An engine hood has an air opening in its flat roof. A louvred cap covers it, and this part carries the cap and lets it be taken off as one unit.

- Datum: the centre of the opening, which is 250 × 470 mm, the long way running fore and aft.
- The roof has seven M5 threads: x ±146 at y −285, 0 and 285, and one at x 0, y −285 (forward).
- The flat roof reaches 228 mm to each side, 427 mm forward and 415 mm back.
- The cap's foot is a rectangle of 260 × 480 mm, measured on the middle of its sheet, and is joined to this part for good.
- The opening's full area must stay free for air.
- Outdoors, with engine vibration; 60 a year.

Everything here lies in one plane, so a flat laser-cut plate does the job with no bends. I take 1.9 mm DC01, which welds well to a thin cap, and powder coat it.

The window is 250 × 470 mm, the same as the roof's, and takes nothing from the air. The middle of the cap's foot then stands 5 mm outside the window all round, on solid metal where it can be welded.

The outside is 316 × 610 mm. That puts 12 mm of plate beyond the side screws and 20 mm beyond the end ones, well inside the flat roof. The screws at x ±146 stand 16 mm from the cap's foot, so their heads and a driver clear it. Seven 5.5 mm holes give the M5 screws some play. The plate has no other holes: nothing else is fastened to it, and over the solid roof they would only let water in between plate and roof. Its outer corners are rounded to 6 mm.

CAD program (CadQuery, mm):

```python
"""Insert frame."""

import cadquery as cq

SKIN = 1.9
CLEAR = {3: 3.4, 4: 4.5, 5: 5.5, 6: 6.6, 8: 9, 10: 11, 12: 13.5, 16: 17.5, 20: 22}
INSERT_SIZE = (316, 610)
LOUVRE_SIZE = (260, 480)
INSERT_SCREWS = [(x, y) for x in (-146, 146) for y in (-285, 0, 285)] + [(0, -285)]

thickness = SKIN
radius = 6
corner_radius = 4

window = (
    cq.Workplane("XY")
    .rect(LOUVRE_SIZE[0] - 10, LOUVRE_SIZE[1] - 10)
    .extrude(thickness)
    .edges("|Z")
    .fillet(corner_radius)
)

result = (
    cq.Workplane("XY")
    .rect(*INSERT_SIZE)
    .extrude(thickness)
    .edges("|Z")
    .fillet(radius)
    .cut(window)
    .cut(cq.Workplane("XY").pushPoints(INSERT_SCREWS).circle(CLEAR[5] / 2).extrude(thickness))
)
```
